Just over halfway up each back tube of a wearable leg-lifting suit, a cross member has to bolt on. The tube is round, 28 mm outside; the cross member ends in a flat 5 mm flange whose face lies 17 mm from the tube's axis. Design what goes between them.

Datum is where the bolt's axis crosses the tube's. The M6 bolt runs square to the flange, inside a 9.9 mm metal sleeve that passes right through the tube. The sleeve's 14 mm head bears on the side away from the flange, also 17 mm from the axis. An air muscle runs parallel to the tube, 38 mm off and at right angles to the bolt; it swells to 40 mm diameter. The piece must slide on from the tube's end.

The two tubes twist against each other with up to 58 N m, which this joint shares with a plate higher up. 200 a year, sweat and indoor use.

A flat flange on a round tube would touch along one line and rock, so this ring gives it a flat seat. An octagon 34 mm across flats puts faces 17 mm out on both bolt sides. Each flat is 14.1 mm wide, just enough for the sleeve's 14 mm head. Towards the muscle the ring also stops at 17 mm, within the 18 mm that is free when the muscle is swollen.

The bore is 28.25 mm and runs right through, chamfered at both ends, so the ring slides along the tube and leaves a thin gap for adhesive. Its length of 18 mm leaves 4 mm of metal either side of the 10 mm cross-hole. The bolt squeezes the sleeve, not the tube.

It is milled from 6061 in two set-ups, with the cross-hole drilled in a jig, then anodised.

The model, in build123d:

```python
"""Collar."""

from build123d import *

LEAD_IN = 0.5
RAW_PLAY = 0.25  # round a drawn tube, on the diameter
TUBE_D = 28
BLOCK_W = 34
SOCKET_D = TUBE_D + RAW_PLAY
CRUSH_D = 10
COLLAR_L = 18
HALF = BLOCK_W / 2  # from the tube's axis to each flat
SIDE_ON = (90, 0, 0)  # turns a cylinder to lie along Y


def rims(piece, z, *diameters):
    """The round edges of those diameters at that height."""
    return [e for e in piece.edges().filter_by(GeomType.CIRCLE) if abs(e.arc_center.Z - z) < 1e-6 and any(abs(2 * e.radius - d) < 1e-6 for d in diameters)]


def octagon():
    """The ring's outer section; a square's corners would only add weight."""
    with BuildSketch(mode=Mode.PRIVATE) as section:
        RegularPolygon(HALF, 8, major_radius=False, rotation=180 / 8)
    return section.face()


with BuildPart() as collar:
    with BuildSketch():
        add(octagon())
        Circle(SOCKET_D / 2, mode=Mode.SUBTRACT)
    extrude(amount=COLLAR_L / 2, both=True)
    chamfer(rims(collar, COLLAR_L / 2, SOCKET_D) + rims(collar, -COLLAR_L / 2, SOCKET_D), LEAD_IN)
    Cylinder(CRUSH_D / 2, 2 * BLOCK_W, rotation=SIDE_ON, mode=Mode.SUBTRACT)

result = collar.part
```
